This is the part of a drone's leg that strikes the ice. It also houses two sprung spine carriers and stops their swing. Datum: centre of the toe, x along the shin toward the toe, z up, sizes in mm.

- Two side plates, 14 apart, hold it. They end in a radius of 8 about (−4, 0).
- M2.5 screws cross at (−4, 0) and (−22, 0), each in a brass bush 4 across and 14 long, on which a carrier turns.
- Carriers: 9 wide, hubs 4.2 in radius, with flat stop faces 3.15 from their pivots. Measured along these faces, the front carrier bears up to 7.4 ahead of its pivot and 8.6 behind it, the rear one up to 7.8 ahead and 11 behind.
- Rear carrier: 60 degrees of swing, both ends against a flat above it, parallel to the shin.
- Front carrier: 25 degrees of swing, one end on that same flat, the other on a face toward the toe, sloping 25 degrees down.
- Each carrier's return spring also rests on the flat.
- The shin is filled up to x = −40.
- It lands first, with 100 N, and must slide outward over the ice without catching.
- Meltwater must not freeze it solid. Twelve a year.

Sliding comes first, so the toe is a plain round of 10 mm radius. It reaches 6 mm ahead of the side plates' ends and 2 mm below them, so they don't touch the ice before it.

The body is 14 mm wide to fill the gap between the plates. A pocket of 9.6 mm gives the carriers 0.3 mm of play on each side and leaves walls of 2.2 mm. Its roof is one flat, 3.15 mm above both pivots and relieved round the hubs, that serves as three of the four stops and as the rest for both springs. Nearly 7 mm of nylon lies above it, because the spines' loads end there. The fourth stop is the sloping face behind the toe.

The pocket is open below and behind, so loose water runs out. The 0.3 mm gaps beside the carriers and round their hubs don't drain: they are narrow enough to hold water over the pocket's whole height, and it can freeze the carriers to the walls and the roof. Water also stays between the springs' coils, 0.15 mm apart, and between the stop faces. So before the foot is fitted, the stop faces are coated, and these gaps, the springs' coils and the carriers' bores filled, with a water-repellent silicone grease that stays soft in frost, and refilled when it has washed out. A slanted window through the roof leads to the rear spring.

The bush seats are 4.25 mm with small lead-ins. The screws tighten on the bushes, so the carriers stay free. PA12 powder printing gives the pocket and window without tooling.

The part in build123d (millimetres):

```python
"""Foot."""

import math
from build123d import *

LEAD_IN = 0.4
CORE_W = 14
TOE_R, FOOT_L, FOOT_POCKET_W, FOOT_CHAMFER = 10, 35, 9.6, 1.5
LARGE_PIVOT, THIN_PIVOT, WINDOW_AT, WINDOW = -4, -22, -18, (6, 8.6)
CARRIER_HUB = 4.2
CARRIER_PLAY = 0.3  # too narrow to drain, so it is filled with grease that stays soft in frost
BUSH_SEAT = 4.25
LARGE_SWING = 25
LARGE_SPINE = (3, 15, 8, (17, 57), 25)
SPINE_WIRE = 0.7
SPINE_COIL_R = 2.8
SPRING_SHUT = 50
LARGE_REST = SPRING_SHUT - LARGE_SWING
SPINE_SEAT = SPINE_COIL_R + SPINE_WIRE / 2


def polar(r, angle):
    return r * math.cos(math.radians(angle)), r * math.sin(math.radians(angle))


def turned(point, angle):
    c, s = polar(1, angle)
    return point[0] * c - point[1] * s, point[0] * s + point[1] * c


def outline(points):
    """A polygon; a third number rounds that corner."""
    area = sum(a[0] * b[1] - b[0] * a[1] for a, b in zip(points, points[1:] + points[:1]))
    with BuildSketch(mode=Mode.PRIVATE) as shape:
        Polygon(*[p[:2] for p in (points if area > 0 else points[::-1])], align=None)
        for x, y, radius in (p for p in points if len(p) > 2):
            fillet(shape.vertices().sort_by_distance((x, y, 0))[0], radius)
    return shape.sketch


def lead_ins(faces, holes, d):
    """Chamfers at the mouths of holes that open in the foot's side faces, at these y."""
    cone = Solid.make_cone(d / 2 + LEAD_IN, d / 2, LEAD_IN)
    return [Location((x, y, z), (math.copysign(90, y), 0, 0)) * cone for y in faces for x, z in holes]


def large_face():
    """Where the large spine leaves its carrier, along the carrier's back."""
    _, length, depth, (radius, angle), slant = LARGE_SPINE
    return polar(radius, angle - slant)[0] - length + depth


hub, pivots = CARRIER_HUB + CARRIER_PLAY, [(LARGE_PIVOT, 0), (THIN_PIVOT, 0)]
toe_stop = [tuple(Vector(turned(p, -LARGE_REST)) + Vector(LARGE_PIVOT, 0))[:2] for p in ((hub, 0), (hub, -SPINE_SEAT), (large_face() + CARRIER_PLAY, -SPINE_SEAT))]
with BuildPart() as foot:
    with BuildSketch(Plane.XZ):
        Circle(TOE_R)
        add(outline([(0, -TOE_R), (0, TOE_R), (FOOT_CHAMFER - FOOT_L + 2, TOE_R), (-FOOT_L, TOE_R - FOOT_CHAMFER), (-FOOT_L, -TOE_R)]))
        with Locations(*pivots):
            Circle(BUSH_SEAT / 2, mode=Mode.SUBTRACT)
    extrude(amount=CORE_W / 2, both=True)
    add(lead_ins((-CORE_W / 2, CORE_W / 2), pivots, BUSH_SEAT), mode=Mode.SUBTRACT)
    with BuildSketch(Plane.XZ):  # the pocket is open below and behind, so that meltwater drains; its roof stops the carriers
        add(outline([(LARGE_PIVOT, SPINE_SEAT), *toe_stop, (toe_stop[-1][0], -2 * TOE_R), (-FOOT_L - 1, -2 * TOE_R), (-FOOT_L - 1, SPINE_SEAT)]))
        with Locations(*pivots):
            Circle(hub)
    extrude(amount=FOOT_POCKET_W / 2, both=True, mode=Mode.SUBTRACT)
    with BuildSketch(Plane.XZ):  # window, slanted toward the thin spine's spring
        add(outline([(x + s * WINDOW[0] / 2, z) for x, z, s in ((WINDOW_AT, TOE_R, 1), (WINDOW_AT, TOE_R, -1), (THIN_PIVOT, 0, -1), (THIN_PIVOT, 0, 1))]))
    extrude(amount=WINDOW[1] / 2, both=True, mode=Mode.SUBTRACT)

result = foot.part
```
